A driver resets the trip distance by pressing a stalk that sticks out through the window of the instrument cluster. Design that stalk; 300,000 a year.

Datum, mm: dial face z=0 on the stalk's axis, driver at positive z. From the rear it meets:
- a switch plunger, Ø3.5, free height z=-8.0; it closes after 1 mm of its 2 mm travel, at 2.5 N, and returns by itself
- a housing with a guide hole Ø5.0 from z=-6.3 to -2.8, then a recess Ø9 up to z=0
- the front frame, whose flat back is at z=0, with a bore Ø5.8 there that narrows to Ø4.9 at z=41
- the window, with a bore of about Ø4.9 from z=43 to 47.4.

It goes in from behind before the housing closes. At least 10 must project from the window. The switch must never take a hard push: 50 N along the axis. A knock gives 30 N sideways at the tip. Up to 85 °C.

The sideways knock decides the material. With the tip at z=61, 30 N acts 18 mm from the window's bore, and 540 N·mm on a Ø4.4 rod gives 65 MPa. Unfilled plastics yield near that, so the stalk is PA6 with 30% glass, injection moulded. The diameter leaves about 0.25 mm of play each side in the narrow bores.

A collar, Ø8 and 1.5 mm thick, does two jobs. It rests against the frame's back, so the stalk can't come out forwards. After 1.3 mm it lands on the floor of the housing's recess, which takes the 50 N.

The foot ends at z=-8.3 and so presses the plunger in by 0.3 mm. The switch then holds the collar against the frame without rattle, closes after 0.7 mm of stroke and keeps 0.4 mm in hand.

The foot tapers to Ø3 to stay on the plunger. The tip tapers slightly and is rounded for the finger. The tool splits along the axis, so the long rod needs no draft.

CAD program (FreeCAD, mm):

```python
"""Stalk."""

import FreeCAD as App
import Part
from FreeCAD import Vector

STALK_D = 4.4
STALK_TIP = 61
COLLAR_D = 8
COLLAR_T = 1.5
STALK_FOOT_D = 3
SWITCH_H = 4
SWITCH_TRAVEL = 2
SWITCH_PRELOAD = 0.3
PLUNGER_TOP = SWITCH_H + SWITCH_TRAVEL - SWITCH_PRELOAD
BOARD_Z = -14


def turned(profile):
    """A profile of (r, z) points, revolved about z."""
    points = [Vector(x, 0, z) for x, z in profile]
    face = Part.Face(Part.makePolygon(points + points[:1]))
    return face.revolve(Vector(0, 0, 0), Vector(0, 0, 1), 360)


r, foot = STALK_D / 2, BOARD_Z + PLUNGER_TOP
stalk = turned([(0, foot), (STALK_FOOT_D / 2, foot), (r, foot + 2), (r, -COLLAR_T), (COLLAR_D / 2, -COLLAR_T), (COLLAR_D / 2, 0),
                (r, 0), (r, STALK_TIP - 10), (r - 0.3, STALK_TIP), (0, STALK_TIP)])
tip_edges = [e for e in stalk.Edges if e.BoundBox.ZMin > STALK_TIP - 0.01]
stalk = stalk.makeFillet(0.6, tip_edges)

result = stalk
Part.show(result)
```
